Upright housing for the spindle of a small cup anemometer on a solar tracker.

- Heights are from the flat shelf it stands on, which has two M4 threads 35 apart.
- Two ball bearings, 5 x 16 x 5, sit at 66 to 71 and 96 to 101, with spacers between.
- The spindle enters from below. Its foot, 14 across, turns at 58 to 62 and carries a magnet.
- A fixed sensor, 8 in diameter, rises through the shelf 4 off the axis, up to 56.
- The cups' hub turns on top: its underside is at 106.5, and its skirt, 27 inside, hangs down to 101.
- Up to 2000 rpm; forces of a few newtons.
- Rain, sun and frost.
- 300 a year.

At 2000 rpm the bearings must be in line, so both sit in one 16 mm bore, cut in a single pass from the top. A shoulder at 66, open to 14, carries the lower one, and a groove at 101 takes a circlip over the upper.

Below the shoulder the bore widens to 19. The sensor reaches 8 from the axis and the spindle's foot 7, so both clear the wall.

The outside is 25, which leaves a 1 mm gap inside the hub's skirt. The body ends at 105, above the skirt's edge, so rain would have to climb to get in. A foot 45 across and 4 thick has two 4.5 holes for the M4 screws; their heads fit beside the body.

It is turned from 6061 bar, light and easy to cut, and anodised black with the bearing bore plugged.

CAD program (OpenSCAD, mm):

```openscad
// Anemometer body. Both bearings lie in one bore, between its shoulder and a circlip.

$fn = 96;

VANE_D = 25;
VANE_H = 105;
VANE_FOOT_D = 45;
VANE_FOOT_T = 4;
VANE_SCREWS = 35;
CUP_BEARING = [5, 16, 5];
CUP_BEARING_Z = [66, 96];
VANE_ROOM = [19, 63];
VANE_SHOULDER_D = 14;
CIRCLIP_Z = CUP_BEARING_Z[1] + CUP_BEARING[2];
CIRCLIP_GROOVE = [16.8, 1.1];  // DIN 472
CLEAR_M4 = 4.5;
eps = 0.01;

seat_r = CUP_BEARING[1] / 2;
neck_r = VANE_SHOULDER_D / 2;
room_r = VANE_ROOM[0] / 2;
low = CUP_BEARING_Z[0];

module around(circle, count, z = 0, start = 0) {
    for (k = [0 : count - 1])
        rotate([0, 0, start + 360 * k / count])
            translate([circle / 2, 0, z])
                children();
}

// The (r, z) outline of the turned piece.
module half_section() {
    polygon([
        [room_r, 0],
        [VANE_FOOT_D / 2, 0],
        [VANE_FOOT_D / 2, VANE_FOOT_T],
        [VANE_D / 2, VANE_FOOT_T],
        [VANE_D / 2, VANE_H],
        [seat_r + 0.5, VANE_H],
        [seat_r, VANE_H - 1],
        [seat_r, low],
        [neck_r, low],
        [neck_r, VANE_ROOM[1]],
        [room_r, VANE_ROOM[1]]
    ]);
}

difference() {
    rotate_extrude() half_section();

    translate([0, 0, CIRCLIP_Z])
        cylinder(d = CIRCLIP_GROOVE[0], h = CIRCLIP_GROOVE[1]);

    around(VANE_SCREWS, 2, -eps, 90)
        cylinder(d = CLEAR_M4, h = VANE_FOOT_T + 2 * eps);
}
```
